Design the shaft of a fall arrest reel's drum. Positions are along its axis from the middle of the rope drum, front positive.

- Drum hub, -16 to 16 mm, and brake core, 16 to 35.6 mm: both have hexagon bores 22.1 mm across flats.
- A plastic cover with a 22.4 mm hexagon reaches to 38.1 mm.
- Front bearing: bore 20.1 mm, 38.5 to 43.5 mm.
- Rear bush: bore 20.04 mm, -45.5 to -35.5 mm, with a wall at -45.5 mm. An 8.2 mm hexagon hole goes through this wall, for the key that winds the drum's spring.
- A thrust face with a 22 mm hole lies against the hub's back, at -16 mm. The front cap's inside is at 52.5 mm.

The shaft goes in from the front, after drum and brake are in place. The rope pulls with 15 kN, up to 10.3 mm either side of the middle. A fall sends up to 310 N m from hub to brake. Outdoors, down to -40 °C; 10,000 a year.

Torque passes only between hub and brake, so the middle stays hexagonal and the ends become round journals. Hexagon bar of 22 mm across flats gives the drive without milling. It is sawn to 92 mm, turned at both ends, hardened, and the journals ground to 19.9 mm.

With the rope at the rear of the drum, the rear bush takes 15 kN × 51.3 / 81.5 = 9.4 kN. Its middle is 24.5 mm from the hub, so the journal's root sees 231 N m, about 300 MPa before the notch effect of its 0.8 mm fillet. The 310 N m twists the hexagon at about 150 MPa.

The hexagon's rear shoulder lands on the thrust face at -16 mm. Its front end stops 0.4 mm short of the bearing, so the shaft needs no clip.

The steel is 420 stainless, for hard journals that do not rust. At -40 °C its toughness is doubtful and has to be proven.

The model, in FreeCAD:

```python
"""Shaft."""

import math

import FreeCAD as App
import Part
from FreeCAD import Vector

HEX, JOURNAL, SHAFT_FRONT, SHAFT_REAR = 22, 20, 48, -44
HALF_WIDTH = 13
FLANGE_T = 3
DRUM_FACE = HALF_WIDTH + FLANGE_T
CORE_FRONT = 35.6
COVER_T = 2.5
HEX_FRONT = CORE_FRONT + COVER_T


def hexagon(across):
    radius = across / math.cos(math.radians(30)) / 2
    corners = [
        Vector(radius * math.cos(math.radians(a)), radius * math.sin(math.radians(a)), SHAFT_REAR)
        for a in range(0, 360, 60)
    ]
    return Part.Face(Part.makePolygon(corners + corners[:1]))


def polyline(*points):
    return Part.makePolygon([Vector(0, y, z) for y, z in points]).Edges


def arc(*points):
    return Part.Arc(*[Vector(0, y, z) for y, z in points]).toShape()


r = JOURNAL / 2 - 0.05
k = 1 - math.sqrt(0.5)

# Half section in the YZ plane, so that the seam runs along the middle of a flat
rear = polyline(
    (0, SHAFT_REAR),
    (r - 1, SHAFT_REAR),
    (r, SHAFT_REAR + 1),
    (r, -DRUM_FACE - 0.8),
)
rear_fillet = arc(
    (r, -DRUM_FACE - 0.8),
    (r + 0.8 * k, -DRUM_FACE - 0.8 * k),
    (r + 0.8, -DRUM_FACE),
)
middle = polyline(
    (r + 0.8, -DRUM_FACE),
    (12, -DRUM_FACE),
    (13, 1 - DRUM_FACE),
    (13, HEX_FRONT - 2),
    (11, HEX_FRONT),
    (r + 0.4, HEX_FRONT),
)
front_fillet = arc(
    (r + 0.4, HEX_FRONT),
    (r + 0.4 * k, HEX_FRONT + 0.4 * k),
    (r, HEX_FRONT + 0.4),
)
front = polyline(
    (r, HEX_FRONT + 0.4),
    (r, SHAFT_FRONT - 1),
    (r - 1, SHAFT_FRONT),
    (0, SHAFT_FRONT),
    (0, SHAFT_REAR),
)
profile = Part.Face(Part.Wire(rear + [rear_fillet] + middle + [front_fillet] + front))

shaft = profile.revolve(Vector(0, 0, 0), Vector(0, 0, 1), 360)
shaft = shaft.common(hexagon(HEX).extrude(Vector(0, 0, SHAFT_FRONT - SHAFT_REAR)))

result = shaft
Part.show(result)
```
